In a gripper, two flat links carry the push from a crank to the finger levers. At each end a link must turn freely while its screw stays tight.

- Link: acetal, 3 mm thick, with a reamed 5 mm hole.
- Screw: M3, threaded into the crank or lever below, tightened fully and locked.
- Above the link lies a washer, 7 mm across; below it, the flat face of the crank or lever.
- Force along the link: 38 N held, 190 N for a moment if the servo stalls.
- The joint swings through about 100° at most, unlubricated, for thousands of grips.
- Four per gripper, one gripper per robot: 80 a year.

The screw needs something solid to clamp, and the link needs something smooth to turn on. A bush does both: washer, bush and crank become one stack, and the link floats round it.

Its length is therefore 3.3 mm, 0.3 mm more than the link, so tightening never pinches it. The outside is 4.92 mm, which leaves 0.08 mm in the 5 mm hole. More would show as play at the fingertips. The 3.1 mm bore fits closely on the M3 screw for the same reason.

Brass runs well against acetal without oil. At stall the pressure is 190 / (5 × 3) = 13 MPa, acceptable for a moment; the held 38 N gives 2.5 MPa. The bush is turned, drilled and parted from bar, then nickel-plated.

CAD program (CadQuery, mm):

```python
"""Link bush."""

import cadquery as cq

PIVOT_BORE = 3.1
LINK_PIN_D = 5
LINK_BUSH_L = 3.3

outside = LINK_PIN_D - 0.08
bore = PIVOT_BORE
high = LINK_BUSH_L

result = cq.Workplane("XY").circle(outside / 2).circle(bore / 2).extrude(high)
```
